- Upper suspension link between a buggy's axle and its wheel carrier. It swings about 10° up and down.
- Datum: the inner hinge axis, which runs lengthwise; zero along it is the wheel's centre line.
- Inner hinge: a bolt with a 5.96 shoulder between two fixed faces at -36 and +34.
- Outer pivot: parallel, 155.2 away. The carrier's tongue is 7.8 thick, centred on zero, and turns on a 5 mm shoulder screw, 12 long, with 8 of M4 thread.
- A coil spring 27.5 across passes the link about 90 out from the hinge, its axis at -21.
- Loads: 370 N along the link on landing; 120 N lengthwise at the outer pivot when the wheel hits something.
- Grit and water reach both pivots.
- 160 a year, half for left wheels and half for right.

The lengthwise knock decides the shape. A wide base resists it, so the inner end is a V with two eyes, each 9.9 long, that fill the 70 between the faces with 0.2 of play. Further out the spring is in the way: its edge lies at -7.25. The arm therefore narrows to a beam from -5 to +6, which leaves 2.25 beside the spring. Where the beam starts, 120 N × 103 mm bends a section 11 by 10 to about 65 MPa, well within 6061-T6.

The outer end is a fork with a slot of 8 for the tongue. One jaw is reamed to 5, and the other is tapped M4, so no nut is needed. All bores lie in the middle of the 10 mm thickness, so the same milled piece, turned over, fits the other side. Hard anodising resists wear from the grit.

The part in FreeCAD (millimetres):

```python
"""Upper arm."""

import math
import FreeCAD as App
import Part
from FreeCAD import Vector

UP_IN = (45, 43)
UP_OUT = (200, 36)
CASE_FRONT = -36
CASE_BACK = 34
LINK_L = math.dist(UP_IN, UP_OUT)
Y = Vector(0, 1, 0)


def outline(points, z):
    """A face at height z through (x, y, corner radius)."""
    corners = []
    for i, (x, y, radius) in enumerate(points):
        corner = Vector(x, y, z)
        before = points[i - 1]
        after = points[(i + 1) % len(points)]
        to_before = (Vector(before[0], before[1], z) - corner).normalize()
        to_after = (Vector(after[0], after[1], z) - corner).normalize()
        inward = (to_before + to_after).normalize()
        half = to_before.getAngle(to_after) / 2
        setback = radius / math.tan(half)
        corners.append((corner + to_before * setback,
                        corner + inward * (radius / math.sin(half) - radius),
                        corner + to_after * setback))
    edges = []
    for i, (start, middle, end) in enumerate(corners):
        edges.append(Part.LineSegment(corners[i - 1][2], start).toShape())
        edges.append(Part.Arc(start, middle, end).toShape())
    return Part.Face(Part.Wire(edges))


def slab(points, start, end):
    return outline(points, start).extrude(Vector(0, 0, end - start))


def break_edges(part, size):
    """Chamfers the outline of a plate on both faces."""
    box = part.BoundBox
    middle = (box.ZMin + box.ZMax) / 2
    edges = [e for e in part.Edges if abs(e.CenterOfMass.z - middle) > box.ZLength / 4]
    return part.makeChamfer(size, edges)


def hole(part, at, way, d, depth, kind="drill"):
    """A through hole from the face at 'at' along 'way': drill, ream or tap."""
    lead = 0.3 if kind == "ream" else 0
    part = part.cut(Part.makeCylinder(d / 2, depth, at, way))
    if lead:
        part = part.cut(Part.makeCone(d / 2 + lead, d / 2, lead, at, way))
    return part


def tapped(part, at, way, size, depth):
    return hole(part, at, way, size, depth, "tap")


front, back, tip, fork = CASE_FRONT + 0.1, CASE_BACK - 0.1, LINK_L + 5, LINK_L - 13
part = slab([(-6, front, 2), (9, front, 5), (52, -5, 20), (fork - 14, -5, 8), (fork - 4, -8, 8), (tip, -8, 1.9), (tip, -4, 1.9), (fork, -4, 3.2),
             (fork, 4, 3.2), (tip, 4, 1.9), (tip, 12, 3), (fork - 4, 12, 12), (fork - 44, 6, 12), (52, 6, 20), (9, back, 5), (-6, back, 2),
             (-6, 24, 2), (7, 24, 4), (42, 0, 4), (7, -26, 4), (-6, -26, 2)], -5, 5)
part = break_edges(part, 1)
part = hole(part, Vector(0, front, 0), Y, 6, back - front, "ream")
part = hole(part, Vector(LINK_L, -8, 0), Y, 5, 4, "ream")
part = tapped(part, Vector(LINK_L, 12, 0), -Y, 4, 8)

result = part
Part.show(result)
```
